- What it does: presses a 3 mm mica pad and a ring heater, both 120 mm across, up against a hotplate.
- Datum: the plate's axis at the pad's underside; angles and positions seen from above.
- Pulled up by sprung nuts on four M4 studs at radius 43 mm, at 30, 150, 213 and 270°.
- Passing through: two heater leads in 4.4 mm ceramic beads at x ±27, y 38; a sensor with its M3 nut, within a 12.5 mm circle centred at radius 43, 303°; a thermal switch centred on x 0, y 43, 32 mm wide in x and 19.4 mm in y.
- Magnets sweep a 25 mm radius 4.7 mm below the datum; keep 2 mm clear. They drive a stir bar above the plate.
- Room: inside a 133 mm skirt.
- Over 200 °C. 20,000 a year.

The disc sits between magnets and stir bar, above 200 °C. Stainless 304 is non-magnetic and does not rust or need a coating there.

It is 120 mm across, the same as heater and pad, so it backs the heater right to its edge. At 1 mm thick it leaves 3.7 mm to the magnets, well over the 2 mm asked.

A notch 38 mm wide, open to the rim, clears the thermal switch by 3 mm at each side. It starts at y 31 mm, 2.3 mm short of the switch. Its corners are rounded to 3 mm.

The stud holes are 4.8 mm for M4, the bead holes 6 mm and the sensor's hole 14 mm. One compound die cuts the outline and every hole, and the disc is tumbled so that no burr bites into the mica or a lead.

The part in CadQuery (millimetres):

```python
"""Clamp disc. z = 0 is its underside; the datum, the pad's underside, is at z = 1."""

import math
import cadquery as cq


def polar(r, angle):
    return r * math.cos(math.radians(angle)), r * math.sin(math.radians(angle))


def both_sides(*points):
    return [(side * x, y) for x, y in points for side in (-1, 1)]


HEATER_D = 120
HEATER_GAP = 38
HEATER_LEADS = both_sides((27, 38))
BEAD_HOLE = 6
CLAMP_T = 1
NOTCH_Y = 31
RING_R = 43  # middle of the heater ring
STUDS = [polar(RING_R, angle) for angle in (30, 150, 270)]
EARTH_ANGLE = 213
SENSOR_ANGLE = 303
EARTH_AT = polar(RING_R, EARTH_ANGLE)
SENSOR_AT = polar(RING_R, SENSOR_ANGLE)
STUD_HOLE = 4.8
SENSOR_HOLE = 14
STACK_HOLES = [(at, STUD_HOLE) for at in (*STUDS, EARTH_AT)] + [(SENSOR_AT, SENSOR_HOLE)]
CLAMP_HOLES = STACK_HOLES + [(at, BEAD_HOLE) for at in HEATER_LEADS]


def notched_disc(thick):
    """The disc without holes: it covers the whole heater, and the notch lets the thermal switch through."""
    notch = (
        cq.Workplane("XY")
        .center(0, NOTCH_Y + HEATER_D / 2)
        .rect(HEATER_GAP, HEATER_D)
        .extrude(thick)
    )
    return (
        cq.Workplane("XY")
        .circle(HEATER_D / 2)
        .extrude(thick)
        .cut(notch)
        .edges("|Z")
        .filter(lambda e: e.Center().y > 1)
        .fillet(3)
    )


holes = CLAMP_HOLES
thick = CLAMP_T

flat = notched_disc(thick)
for at, d in holes:
    flat = flat.cut(cq.Workplane("XY").center(*at).circle(d / 2).extrude(thick))

result = flat
```
